- Lets one finger draw a battery pack out of a close-fitting well.
- Pack: 56 mm wide, 38 high, 70 long, 330 g, shrink-wrapped, with 8 mm rounded upper and lower edges. Datum: the pack's underside.
- Two snap fingers hold the pack with 12 N together.
- The pack's lead, 4 mm thick, runs lengthwise on top of it, 12 mm off the middle, and passes under the loop.
- The well has a recess on each side of the pack, 22 mm wide and 1.9 mm deep, open upward from 14.5 mm above the datum.
- A hatch closes 55.5 mm above the datum, and the loop must not lift it.
- Handled daily, sometimes with gloves. 100 a year.

The pull is the snap fingers' 12 N plus the pack's 3 N, so strength is no problem; room and grip decide. A 1 mm ribbon, 20 mm wide, fits the side recesses and needs no metal handle near the cells.

It runs over the pack as an arch with 14 mm bends. Its underside stands 13 mm above the pack, which takes a fingertip in the 24 mm of full height beside the lead, and its top stays 3.5 mm below the hatch.

The legs reach down to 16.5 mm above the pack's underside. Below the rounded edge each has 13.5 mm of flat side to be glued to, 270 mm². Fifteen newtons over both legs are 0.03 MPa, little for a glued fabric. The ribbon is red, so it is seen as soon as the hatch is off. It is cut to length and folded over the pack.

The part in build123d (millimetres):

```python
"""Battery loop. The pack's underside lies at z = 9.5, and its middle at x = y = 0."""

import math
from build123d import *

BATTERY = (56, 70, 38)
PULL_W = 20
PULL_Z = (26, 61)
WEBBING = 1


def left_of(way):
    return Vector(-way.Y, way.X)


def turn_at(a, b, c):
    """The ways into and out of the corner b, and the angle that it turns to the left."""
    way_in, way_out = (Vector(*b[:2]) - Vector(*a[:2])).normalized(), (Vector(*c[:2]) - Vector(*b[:2])).normalized()
    return way_in, way_out, math.atan2(way_in.cross(way_out).Z, way_in.dot(way_out))


def outline(*corners):
    """A face through corners (x, y) or (x, y, radius)."""
    arcs = []
    for a, b, c in zip(corners[-1:] + corners[:-1], corners, corners[1:] + corners[:1]):
        way_in, way_out, angle = turn_at(a, b, c)
        radius, tip = b[2] if len(b) > 2 else 0, Vector(*b[:2])
        reach = radius * abs(math.tan(angle / 2))
        arcs.append((tip - way_in * reach, way_in, tip + way_out * reach))
    edges = [Edge.make_tangent_arc(start, way, end) for start, way, end in arcs if (end - start).length > 1e-6]
    edges += [Edge.make_line(a[2], b[0]) for a, b in zip(arcs, arcs[1:] + arcs[:1]) if (b[0] - a[2]).length > 1e-6]
    face = Face(Wire(edges))
    return face if face.normal_at().Z > 0 else -face


def across(flat, x):
    spans = [e.bounding_box() for e in flat.intersect(Edge.make_line((x, -500), (x, 500))).edges()]
    return sorted((s.min.Y, s.max.Y) for s in spans)


class Strip:
    """Sheet or webbing that follows a middle line in the xz plane. Laid flat it runs along x, and `at` lists where its corners and ends lie."""

    def __init__(self, t, corners):
        self.t, self.corners, self.bends, self.at = t, corners, [], [0]
        start, run = Vector(*corners[0][:2]), 0
        way = (Vector(*corners[1][:2]) - start).normalized()
        origin = start - left_of(way) * t / 2
        self.plane = Plane((origin.X, 0, origin.Y), x_dir=(way.X, 0, way.Y), z_dir=(-way.Y, 0, way.X))
        for a, b, c in zip(corners, corners[1:], corners[2:]):
            way_in, way_out, angle = turn_at(a, b, c)
            reach, arc = b[2] * abs(math.tan(angle / 2)), b[2] * abs(angle)
            run += (Vector(*b[:2]) - start).dot(way_in) - reach
            self.bends.append((run, run + arc, b[2] - t / 2, math.degrees(angle), 0))
            self.at.append(run + arc / 2)
            start, run = Vector(*b[:2]) + way_out * reach, run + arc
        self.length = run + (Vector(*corners[-1][:2]) - start).length
        self.at.append(self.length)

    def cut(self, flat):
        self.flat = flat
        return self

    def plain(self, width, r=1):
        return self.cut(outline(*[(x, y * width / 2, r) for x, y in ((0, -1), (self.length, -1), (self.length, 1), (0, 1))]))

    def droop(self, x, slant, radius, angle):
        """A loose tail falls in one more bend, which begins at x on the middle line and slants across it."""
        self.bends.append((x, x + radius * math.radians(angle), radius - self.t / 2, angle, slant))
        return self

    def far_end(self):
        """The frame on the middle of the far end, as it lies folded."""
        place = self.plane.location
        for x0, x1, radius, angle, slant in self.bends:
            askew, centre = Pos(x0, 0) * Rot(0, 0, -slant) * Pos(-x0, 0), self.t + radius if angle > 0 else -radius
            place = place * askew * Pos(x0, 0, centre) * Rot(0, -angle, 0) * Pos(-x1, 0, -centre) * askew.inverse()
        return place * Pos(self.length, 0, self.t / 2)

    def folded(self):
        flat, place, done, parts, t = self.flat, self.plane.location, -1, [], self.t
        between = lambda a, b: flat.intersect(outline((a, -500), (b, -500), (b, 500), (a, 500))).faces()
        for x0, x1, radius, angle, slant in [*self.bends, (2 * self.length, 0, 0, 0, 0)]:
            if slant:
                askew = Pos(x0, 0) * Rot(0, 0, -slant) * Pos(-x0, 0)
                flat, place, done = askew.inverse() * between(done, self.length + 1)[0], place * askew, -1
            parts += [place * Solid.extrude(face, (0, 0, t)) for face in between(done, x0)]
            if not angle:
                break
            centre = t + radius if angle > 0 else -radius
            swing = lambda share: Pos(x0, 0, centre) * Rot(0, -angle * share, 0) * Pos(0, 0, -centre)
            for spans in zip(*[across(flat, x0 + (x1 - x0) * k / 8) for k in range(9)]):
                ribs = [swing(k / 8) * Wire.make_polygon([(0, a, 0), (0, b, 0), (0, b, t), (0, a, t)]) for k, (a, b) in enumerate(spans)]
                if all(math.dist(span, spans[0]) < 1e-4 for span in spans):
                    parts.append(place * Solid.revolve(Face(ribs[0]), abs(angle), Axis((x0, 0, centre), (0, -angle, 0))))
                else:
                    parts.append(place * Solid.make_loft(ribs))
            place, done = place * swing(1) * Pos(-x1, 0, 0), x1
        return parts[0].fuse(*parts[1:], tol=1e-4) if parts[1:] else parts[0]


def battery_loop_strip():
    x, (low, top) = (BATTERY[0] + WEBBING) / 2, PULL_Z
    return Strip(WEBBING, [(-x, low), (-x, top, 14), (x, top, 14), (x, low)]).plain(PULL_W)


strip = battery_loop_strip()

with BuildPart() as piece:
    add(strip.folded())

result = piece.part
```
